Between an airlock and the 390 x 510 mm well in which its inner door rises, a wall must let through a tray 230 mm wide and 163 mm high with its load. From the well's lower front corner, the acrylic airlock spans 0 to 320 mm back and 40 to 335 mm up, with the tray centred 183 mm back; on the well side a door plate covers 38 to 352 mm back and 20 to 265 mm up, stops 1.5 mm off the wall on a 7 mm sponge cord 950 mm long, and rises to leave 201 mm clear; two door tracks take five M4 screws each, 26.5 and 363.5 mm back, at 40, 60, 255, 450 and 470 mm up. The airlock is drawn to 68 kPa below the well, which pulls the door on to the wall; 100 a year.

This wall bears its own vacuum load and the door's, and has a large hole in it. I rout it from 20 mm acrylic, which cements to the airlock and well.

The doorway is 250 x 205 mm, with 10 mm beside the tray and its sill level with the airlock's floor. The strip above it is 90 mm high. The door adds 0.068 x 270 x 225 = 4,100 N, or 4.5 N per mm of the doorway's edge. Taken as a cantilever from the airlock's roof, the strip sees (4.5 x 90 + 0.068 x 90² / 2) / (20² / 6) = 10 MPa. In 10 mm sheet it would be 41. This is an estimate, so the wall needs a proof test.

A groove 6.5 mm wide and 3.5 mm deep holds the cord, which the door squeezes to 5 mm. Inside it, 6.75 mm of flat face catches the door under vacuum. The ten track threads are blind, because through holes would leak.

CAD program (FreeCAD, mm):

```python
"""Doorway wall. x runs back and y up, and the well's lower front corner is at (260, 45); z = 0 is the face toward the well."""

import FreeCAD as App
import Part
from FreeCAD import Vector

GROOVE_W = 6.5
GROOVE_D = 3.5
THICK = 20
FRAME_Y = 240
SILL_Z = 85
BOX_Y = FRAME_Y + THICK
WELL = (BOX_Y, 650, 45, 555)  # the well in which the inner door rises
DOORWAY = (318, 568, SILL_Z, 290)
SLIDER = (298, 612, 65, 310)
ROLLER_W = 5
CARRIER_W = SLIDER[1] - SLIDER[0] + 2 * (ROLLER_W + 0.2)
CARRIER_Y = (SLIDER[0] + SLIDER[1]) / 2
TRACK_W = 12
TRACK_SCREWS = (-215, -195, 0, 195, 215)
TRACK_YS, TRACK_Z = [CARRIER_Y + s * ((CARRIER_W + TRACK_W) / 2 + 0.3) for s in (-1, 1)], (WELL[2] + WELL[3]) / 2
PITCH = {3: 0.5, 4: 0.7, 5: 0.8, 6: 1, 10: 1.5}


def grid(xs, ys):
    return [(x, y) for x in xs for y in ys]


def grow(area, by):
    return area[0] - by, area[1] + by, area[2] - by, area[3] + by


def rect(x0, x1, y0, y1, height, r=0):
    block = Part.makeBox(x1 - x0, y1 - y0, height, Vector(x0, y0, 0))
    if r:
        upright = [e for e in block.Edges if e.BoundBox.ZLength > height / 2]
        block = block.makeFillet(r, upright)
    return block


def drill(places, d, depth):
    return [Part.makeCylinder(d / 2, depth, Vector(x, y, 0)) for x, y in places]


def tap(places, size, depth, core=None):
    """A blind thread, and the tap drill's hole beyond it."""
    threads = drill(places, size, depth)
    cores = drill(places, size - PITCH[size], core or depth + 2.5 * PITCH[size])
    return [thread.fuse(hole) for thread, hole in zip(threads, cores)]


def groove(area, r):
    """A cord's groove in the face at z = 0, round the area."""
    side = GROOVE_W / 2
    outer = rect(*grow(area, side), GROOVE_D, r + side)
    inner = rect(*grow(area, -side), GROOVE_D, r - side)
    return outer.cut(inner)


SLIDER_SEAL = grow(DOORWAY, 10)
SEAL_CORNER = 22
TRACK_TAPS = grid(TRACK_YS, [TRACK_Z + z for z in TRACK_SCREWS])

wall = rect(*WELL, THICK)
wall = wall.cut(rect(*DOORWAY, THICK, 7))
wall = wall.cut(groove(SLIDER_SEAL, SEAL_CORNER))
for hole in tap(TRACK_TAPS, 4, 12):
    wall = wall.cut(hole)

result = wall.removeSplitter()
Part.show(result)
```
